The lower front of our pipetting workstation is a flap that folds down 50° for loading. Please design its outer skin, 150 a year.

Datum: the line where door and flap meet, at mid-width; y rearward, z down.
- The end covers set the outline: 159 mm down at 7° from vertical, running rearward, then 35° from vertical. A 250 mm radius joins the two.
- Side plates of the flap, 5 mm thick, are welded inside the skin's ends, outer faces at x ±933.5. The machine's end plates start at x ±935.
- Pivot: y 122, z 243. The cabinet's top is 50 mm below it.
- A dark flat strip, 1,720 x 95 x 2 mm, carries the handle. It is bonded behind the skin from z 1.5 down and must show round the handle. The door's light side trims end at x ±820 at the joint; continue that line.

The handle takes up to 60 N at mid-width, against a hinge at each end. Indoors, wiped clean.

This skin has to carry the end covers' outline across 1,867 mm and join two side plates into one flap. I use 2 mm aluminium 5052, which rolls and welds well. It is laser-cut, rolled, welded to the side plates, then powder coated.

The bend turns 28° at 250 mm radius. It takes up 250 x tan 14° = 62 mm of each leg, so the upper part stays flat down to 97 mm along the face. The 95 mm handle strip just fits on that flat. The bend also gives the thin sheet depth, which helps it carry the handle's pull to both hinges.

The upper edge has a cut-out 77.5 mm deep, 1,640 mm wide at the top with 60 mm corner radii. It shows the dark strip and meets the door's trim line at x ±820. The strip still overlaps the skin by 40 mm at the sides and 17 mm below for its bond.

The lower leg stops 35 mm from the pivot, so it swings over the cabinet's top with 15 mm to spare.

The part in FreeCAD (millimetres):

```python
"""Apron, in the machine's coordinates: z runs up, and the brief's datum lies at y -522, z 1133."""

import math
import FreeCAD as App
import Part
from FreeCAD import Vector

SEAM = 935
SKIN = 2
GAP = 3
NOSE_Y, NOSE_Z = -522, 1133  # where lift door and flap meet
FLAP_LEAN = 7
CHIN_LEAN = 35
FLAP_FLAT = 159
FLAP_CHIN = 130
EDGE = SEAM - GAP / 2  # covers end here
BELLY = Vector(
    0,
    NOSE_Y + FLAP_FLAT * math.sin(math.radians(FLAP_LEAN)),
    NOSE_Z - FLAP_FLAT * math.cos(math.radians(FLAP_LEAN)),
)
BELLY_RADIUS = 250
FLAP = App.Placement(Vector(0, NOSE_Y, NOSE_Z), App.Rotation(Vector(1, 0, 0), 90 + FLAP_LEAN))
STRIP_X = 820


def polar(centre, radius, angle):
    """A point in the YZ plane, with the angle from +y towards +z."""
    return centre + Vector(0, math.cos(math.radians(angle)), math.sin(math.radians(angle))) * radius


# Section of the bent sheet
top = polar(Vector(0, NOSE_Y, NOSE_Z), GAP / 2, FLAP_LEAN - 90)
bottom = polar(BELLY, FLAP_CHIN, CHIN_LEAN - 90)
top_inside = polar(top, SKIN, FLAP_LEAN)
bottom_inside = polar(bottom, SKIN, CHIN_LEAN)

setback = BELLY_RADIUS * math.tan(math.radians((CHIN_LEAN - FLAP_LEAN) / 2))
bend_centre = polar(polar(BELLY, -setback, FLAP_LEAN - 90), BELLY_RADIUS, FLAP_LEAN)
bend_angles = (FLAP_LEAN, (FLAP_LEAN + CHIN_LEAN) / 2, CHIN_LEAN)
outer = [polar(bend_centre, -BELLY_RADIUS, a) for a in bend_angles]
inner = [polar(bend_centre, -(BELLY_RADIUS - SKIN), a) for a in reversed(bend_angles)]

section = Part.Wire([
    Part.LineSegment(top, outer[0]).toShape(),
    Part.Arc(*outer).toShape(),
    Part.LineSegment(outer[2], bottom).toShape(),
    Part.LineSegment(bottom, bottom_inside).toShape(),
    Part.LineSegment(bottom_inside, inner[0]).toShape(),
    Part.Arc(*inner).toShape(),
    Part.LineSegment(inner[2], top_inside).toShape(),
    Part.LineSegment(top_inside, top).toShape(),
])
sheet = Part.Face(section).extrude(Vector(2 * EDGE, 0, 0))
sheet.translate(Vector(-EDGE, 0, 0))

# Notch through the upper edge, drawn flat and placed on the flap
corners = [(STRIP_X - 8, -79), (STRIP_X, 0), (-STRIP_X, 0), (8 - STRIP_X, -79)]
points = [Vector(x, y, -2 * SKIN) for x, y in corners]
notch = Part.Face(Part.makePolygon(points + points[:1])).extrude(Vector(0, 0, 3 * SKIN))
lower_corners = [e for e in notch.Edges if e.CenterOfMass.y < -78 and abs(e.CenterOfMass.x) > 1]
notch = notch.makeFillet(60, lower_corners)
notch = notch.transformed(FLAP.toMatrix())

result = sheet.cut(notch)
Part.show(result)
```
